- Carries the ring finger of a prosthetic hand on its knuckle block.
- Datum: tie rod, Ø4, through the block. The block's axle, Ø5, lies 11.5 mm behind it, on a line that drops 14° forwards.
- The flat faces of the block's pieces clamp it from both sides.
- Finger: a plastic body in the same plane. Its middle line drops 21° for 20 mm, 46° for 16 mm and 69° for 14 mm. It is 13 wide × 11.8 high at the root and 10.6 × 8.4 at the tip. It begins only 7.8 mm from the tie rod.
- A Ø2.5 cross pin holds the finger, 11 mm along and 1.5 mm above that line.
- The block's rear turns in a hollow of radius 8.
- Worst load: the hand's release torque on this finger alone, 9.5 N m about the axle, or 165 N at the tip.
- Sweat. 300 a year.

For the first 7.8 mm no plastic helps, so the steel alone carries the finger there. The moment is 165 N × 39 mm = 6.5 N m. At 3 mm thick and about 10 mm high the strip has 50 mm³, and the stress is 130 MPa. At the cross pin's hole it rises to about 180. Soft 304 yields at about 210 and needs no coating against sweat. That height is why a crest stands above the finger's back.

Round the axle the strip is 11 mm high, inside the 16 mm hollow. A tongue runs on round the first bend and stops 2.5 mm short of the second, tapering from 5.7 to 1.8 mm, so the plastic isn't left alone at the bend. There tongue and finger share the load. By itself the tongue would see over 400 MPa and yield, so this rare case may leave a bent finger and is to be tested.

The strip is flat, so it is laser-cut. Its three holes are reamed to 5.03, 4.13 and 2.53 mm to fit their pins.

The part in CadQuery (millimetres):

```python
"""Ring strip, drawn in the hand's side view: X forwards, Y up, Z through its thickness. The tie rod is at (59.16, 15.72)."""

import math
import cadquery as cq

KNUCKLE = (48, 18.5)
KNUCKLE_LENGTH = 11.5
KNUCKLE_SLOPE = -14
AXLE_D = 5
TIE_HOLE = 4.1
FINGER_PITCH = 17
FINGERS = {"index": (-1.5 * FINGER_PITCH, -22.5, (22, 16.5, 15.5)), "middle": (-0.5 * FINGER_PITCH, -7.5, (22, 16.5, 15.5)),
           "ring": (0.5 * FINGER_PITCH, 7.5, (20, 16, 14)), "little": (1.5 * FINGER_PITCH, 24, (17.5, 11.5, 10.5))}
FINGER_SLOPES = (-21, -46, -69)
STRIP_T = 3
STRIP_EYE_D = 11
STRIP_UNDER = -1.5
TONGUE_ROOT = 4.2
TONGUE_TIP = (-0.4, 1.4)
TONGUE_SHORT = 2.5
STRIP_PIN = (11, 1.5)
STRIP_PIN_D = 2.5


def polar(centre, radius, angle):
    return centre[0] + radius * math.cos(math.radians(angle)), centre[1] + radius * math.sin(math.radians(angle))


TIE = polar(KNUCKLE, KNUCKLE_LENGTH, KNUCKLE_SLOPE)


def beside(point, slope, run, rise):
    """The point that lies run along a line of that slope and rise to its left."""
    return polar(polar(point, run, slope), rise, slope + 90)


def on_finger(run, rise):
    return beside(TIE, FINGER_SLOPES[0], run, rise)


def tongue_corners(name, play=0):
    """From under the first bend, round the tongue's tip and back to the crest's end."""
    first, second, _ = FINGERS[name][2]
    bend, reach, (under, over) = on_finger(first, 0), second - TONGUE_SHORT + 2 * play, TONGUE_TIP
    return [on_finger(first - 0.5, STRIP_UNDER - play), beside(bend, FINGER_SLOPES[1], reach, under - play), beside(bend, FINGER_SLOPES[1], reach, over + play),
            on_finger(first - 1.5 + 2.5 * play, TONGUE_ROOT + play)]


def strip_body(name):
    """The steel strip of a finger: an eye on axle and tie rod, the crest that shows, and a tongue."""
    crest, tongue = on_finger(FINGERS[name][2][0] - 1.5, 5.6), tongue_corners(name)
    body = (
        cq.Workplane("XY")
        .polyline([on_finger(-5.5, 6.8), on_finger(-5.5, 0), on_finger(0, STRIP_UNDER), *tongue, crest])
        .threePointArc(on_finger(10, 8.2), on_finger(0, 8.8))
        .threePointArc(on_finger(-3, 8.3), on_finger(-5.5, 6.8))
        .close()
        .extrude(STRIP_T)
        .edges("|Z")
        .edges(cq.selectors.NearestToPointSelector((*tongue[0], STRIP_T / 2)))
        .fillet(5)
    )
    eye = (
        cq.Workplane("XY")
        .moveTo(*polar(KNUCKLE, KNUCKLE_LENGTH / 2, KNUCKLE_SLOPE))
        .slot2D(KNUCKLE_LENGTH + STRIP_EYE_D, STRIP_EYE_D, KNUCKLE_SLOPE)
        .extrude(STRIP_T)
    )
    return body.union(eye)


def strip_holes():
    return [(KNUCKLE, AXLE_D), (TIE, TIE_HOLE), (on_finger(*STRIP_PIN), STRIP_PIN_D)]


name = "ring"

strip = strip_body(name)
for at, d in strip_holes():
    strip = strip.cut(cq.Workplane("XY").moveTo(*at).circle((d + 0.03) / 2).extrude(STRIP_T))

result = strip
```
